Ten air cells push a soft silicone pad away from the forearm. This part holds the pad back and hands the load to eight snaps.

- Pad: 146 x 41 mm, centred at x = 85 mm, its back curved to 37.5 mm radius. Open air channels on the back must be sealed, at 35 kPa and 56 kPa in the proof test.
- Ten pips stand 1.1 mm out of the back, 4 mm across, in pairs 10 mm apart. The pairs start at x = 19, 49, 79, 109 and 139, at y = -10, -9, -13.5, -12 and -9.
- Snap pins: 2 mm, at x = 16, 58, 110 and 161 on both sides, 6 mm out on flats that lean 30 degrees. The snap bases are 10.4 mm across.
- Load: 10 N over the whole pad, or 10 N at one pair of snaps.
- It must bend with the arm. 20 a year.

Sealing the channels calls for something that bonds to silicone, and holding the pad back calls for something that doesn't stretch. Silicone sheet with a polyester mesh inside is both. It is 0.5 mm thick and 50 Shore A, and still bends with the arm.

The load must not end in the pad's soft edge, so four straps run right across from snap to snap, 14 mm wide and 60 mm across as worn. With 10 N at one pair, a strap pulls with 10 / (2 sin 30°) = 10 N. Beside the pin hole that is 10 / (11.8 x 0.5) = 1.7 MPa, which the mesh takes. The 14 mm also leaves 1.8 mm on each side of the snap's base.

Between the straps the sheet keeps the pad's 41 mm width. Ten holes of 4.4 mm drop over the pips, so the sheet lands in place before the adhesive grips. The inner corners are rounded to 0.8 mm. One laser cut makes it all.

The part in CadQuery (millimetres):

```python
"""Carrier. Mesh-reinforced silicone sheet, bonded to the back of the pad's cast body. It closes the channels, and takes the cells' reaction to the snaps.

The pad lies on a sleeve. x runs from the sleeve's wrist edge to the elbow, y across the arm from its middle, and z stands out of the back of the arm.
The origin lies on the sleeve's outer face, 3.5 below the pad's back."""

from math import asin, degrees
import cadquery as cq

SLEEVE_LENGTH = 185
ARM_ENDS = (-5, SLEEVE_LENGTH + 5)  # the arm's form runs on past both edges
BACK_R, BACK_ANGLE = 34, 30  # the arc that the pad lies on
PAD_WIDTH = 41
FILM, BODY_THICK = 0.5, 3  # membrane and carrier; the chamber body between them
BODY_TOP = FILM + BODY_THICK
CARRIER_TOP = BODY_TOP + FILM
PIP_D = 4
PIP_PLAY = 0.4
PIP_FIRST, PIP_PITCH, PIP_PAIR, PIP_Y = 19, 30, 10, (-10, -9, -13.5, -12, -9)  # five pairs of pips key the carrier to the body
SNAP_X = (16, 58, 110, 161)
SNAP_RUN = 6  # from the end of the arc, along the band
PIN_HOLE = 2.2
SNAP_MARGIN, STRAP_SPAN, STRAP_CORNER, STRAP_FILLET = 7, 60, 5, 0.8
SIDES = (1, -1)


def on_band(x, side, run, lift=0):
    """A place on a snap band, run beyond the arc's end and lift above the sleeve; its z is the band's normal."""
    return (
        cq.Location((x, 0, -BACK_R))
        * cq.Location((0, 0, 0), (1, 0, 0), -side * BACK_ANGLE)
        * cq.Location((0, side * run, BACK_R + lift))
    )


SNAPS = [on_band(x, side, SNAP_RUN) for side in SIDES for x in SNAP_X]


def on_back(x, y, lift):
    """A place on the arc between the bands, lift above the sleeve; its z is the arc's normal."""
    return (
        cq.Location((x, 0, -BACK_R))
        * cq.Location((0, 0, 0), (1, 0, 0), -degrees(asin(y / (BACK_R + lift))))
        * cq.Location((0, 0, BACK_R + lift))
    )


def in_section(side, run, lift):
    """A place on a snap band, in a section across the arm."""
    return on_band(0, side, run, lift).toTuple()[0][1:]


def layer(low, high, run=20, ends=ARM_ENDS):
    """A layer over the back of the arm, from low to high above the sleeve, that reaches run along both bands."""
    return (
        cq.Workplane("YZ", origin=(ends[0], 0, 0))
        .moveTo(*in_section(1, 0, low))
        .threePointArc((0, low), in_section(-1, 0, low))
        .lineTo(*in_section(-1, run, low))
        .lineTo(*in_section(-1, run, high))
        .lineTo(*in_section(-1, 0, high))
        .threePointArc((0, high), in_section(1, 0, high))
        .lineTo(*in_section(1, run, high))
        .lineTo(*in_section(1, run, low))
        .close()
        .extrude(ends[1] - ends[0])
    )


PIPS = [on_back(PIP_FIRST + k * PIP_PITCH + step, y, BODY_TOP) for k, y in enumerate(PIP_Y) for step in (0, PIP_PAIR)]

# the plan, drawn right through the back of the sleeve
straps = (
    cq.Workplane("XY")
    .pushPoints([(x, 0) for x in SNAP_X])
    .box(2 * SNAP_MARGIN, STRAP_SPAN, 44)
    .edges("|Z")
    .fillet(STRAP_CORNER)
)
plan = (
    cq.Workplane("XY")
    .center((SNAP_X[0] + SNAP_X[-1]) / 2, 0)
    .box(SNAP_X[-1] - SNAP_X[0], PAD_WIDTH, 44)
    .union(straps)
    .edges("|Z")
    .filter(lambda corner: abs(abs(corner.Center().y) - PAD_WIDTH / 2) < 0.01)
    .fillet(STRAP_FILLET)
)

pin_holes = cq.Workplane("XY").pushPoints(SNAPS).cylinder(12, PIN_HOLE / 2)
pip_holes = cq.Workplane("XY").pushPoints(PIPS).cylinder(4, (PIP_D + PIP_PLAY) / 2)

result = plan.intersect(layer(BODY_TOP, CARRIER_TOP)).cut(pin_holes).cut(pip_holes)
```
